On the handle of a cable cutter a small flat latch swings under the thumb. This part is its pivot and holds it to the handle for good.

- Latch: 1.5 mm thick, hole 4.2 mm. It must still turn after assembly, with steady friction.
- Below it lies a curved spring washer, bore 4.3 mm and 0.9 mm high when free. It gives the right push, about 70 N, when held at 0.7 mm.
- Handle: hardened steel, 7 mm thick, with a 3 mm hole.
- Behind the handle the edge of the tool's back wall comes within about 7 mm of the hole's centre.
- Side load from the latch: about 25 N.
- Outdoor use; 20,000 a year.

The friction depends on one distance, from the head's underside to the handle. A shoulder fixes it: 4 mm in diameter and 2.2 mm long, which is the latch's 1.5 mm plus the washer's 0.7 mm. The shoulder stands on the handle's face, so setting the far end can't pinch the latch.

Below it a 2.9 mm shank passes through the 3 mm hole. Its end is set to 4.5 mm across and 1 mm high, well clear of the back wall. The steel has to be soft enough to set, so it is 23MnB4 bolt steel, cold headed and zinc plated. The side load hardly matters: 25 N on the shank's 6.6 mm² is about 4 MPa.

The head is 6.4 mm across, which covers the 4.2 mm hole by 1.1 mm all round. It is 1.3 mm high with a hollow centre.

CAD program (OpenSCAD, mm):

```openscad
// Latch rivet.

$fn = 96;

STRIP_T = 7;
LATCH_T = 1.5;
WAVE_GAP = 0.7;
RIVET_D = 2.9;
RIVET_SHOULDER = 4;
TAIL_D = 4.5;
TAIL_H = 1;
RIVET_HEAD = [[0, -0.8], [1.1, -0.8], [1.1, 0.7], [2.1, 0.8], [2.4, 1.3], [2.9, 1.3], [3.2, 0.9], [3.2, 0]];

module round_piece(profile) {
    rotate_extrude()
        polygon(profile);
}

// The profile of a rivet's end, set under z.
function tail(z) = [
    [RIVET_D / 2, z],
    [TAIL_D / 2, z],
    [TAIL_D / 2, z - TAIL_H / 2],
    [RIVET_D / 2, z - TAIL_H],
    [0, z - TAIL_H]
];

step = -LATCH_T - WAVE_GAP;

round_piece(concat(
    RIVET_HEAD,
    [[RIVET_SHOULDER / 2, 0], [RIVET_SHOULDER / 2, step], [RIVET_D / 2, step]],
    tail(step - STRIP_T)
));
```
